Design the four-sided wall of a connector box at the rear of a welding robot's base. One open end seals against the base, the other against a socket panel. All positions are from the box's middle.

- The base's flat face reaches 77 mm from the middle at the top and sides.
- Four M5 screws on a 136 mm square run inside the wall, from the panel to the base, and clamp it between two gaskets.
- A battery board, 54 × 110 mm with 2 mm corners, goes in and out through the left side, seen from the base. A 68 × 134 mm cover closes that opening, its long side upright, with four M4 screws on 44 × 124 mm.
- A 3 mm steel plate is welded across the inside at the base end.
- Keep the box as shallow as the cover allows.
- Dust, spatter and oily hands; 300 a year.

A closed ring with two flat ends is what a sawn square tube gives, with no seam to weld or seal. I use S235 tube, 152.4 mm square with a 3 mm wall, which welds to the cross-plate. Its outside reaches 76.2 mm from the middle, within the base's 77. Its inside reaches 73.2, so the long M5 screws clear the wall by 2.7 mm.

The length is 72 mm, which leaves 2 mm on each side of the 68 mm cover. The window is milled to 56 × 112 mm with 4 mm corners, so the board passes with 1 mm to spare at its sides and 0.6 mm at its corners. The cover then overlaps the wall by 6 mm at the sides and 11 mm at the ends, enough for a gasket, with the screws at the wide ends.

The four M4 threads are cut straight into the wall. At 0.7 mm pitch they have about four turns, which will do for a light cover.

CAD program (FreeCAD, mm):

```python
"""Box wall. Its end at the base is x = 0, and x points away from the base; y (to the left, seen from the base) and z (up) start from the box's middle."""

import FreeCAD as App
import Part
from FreeCAD import Vector


def grid(w, h, x=0, y=0):
    return [(x + a * w / 2, y + b * h / 2) for a, b in ((1, 1), (-1, 1), (-1, -1), (1, -1))]


BOX_W = 152.4
BOX_WALL = 3
BOX_CORNER = 8
BOX_L = 72
HATCH_WAY = (56, 112)
HATCH_SCREWS = grid(44, 124)
SCREW_D = 4
OVER = 1  # cutters run past the faces they open


def block(corner, size, r, axis):
    """A box with its four edges along the axis rounded."""
    box = Part.makeBox(*size, corner)
    edges = [e for e in box.Edges
             if abs((e.Vertexes[1].Point - e.Vertexes[0].Point).dot(axis)) > 0.99 * e.Length]
    return box.makeFillet(r, edges)


X, Y = Vector(1, 0, 0), Vector(0, 1, 0)
inner_w = BOX_W - 2 * BOX_WALL
cut_y = BOX_W / 2 - BOX_WALL - OVER
cut_depth = BOX_WALL + 2 * OVER

outside = block(Vector(0, -BOX_W / 2, -BOX_W / 2), (BOX_L, BOX_W, BOX_W), BOX_CORNER, X)
inside = block(Vector(-OVER, -inner_w / 2, -inner_w / 2), (BOX_L + 2 * OVER, inner_w, inner_w),
               BOX_CORNER - BOX_WALL, X)
wall = outside.cut(inside)

window = block(Vector(BOX_L / 2 - HATCH_WAY[0] / 2, cut_y, -HATCH_WAY[1] / 2),
               (HATCH_WAY[0], cut_depth, HATCH_WAY[1]), 4, Y)
wall = wall.cut(window)

for x, z in HATCH_SCREWS:
    wall = wall.cut(Part.makeCylinder(SCREW_D / 2, cut_depth, Vector(BOX_L / 2 + x, cut_y, z), Y))

result = wall
Part.show(result)
```
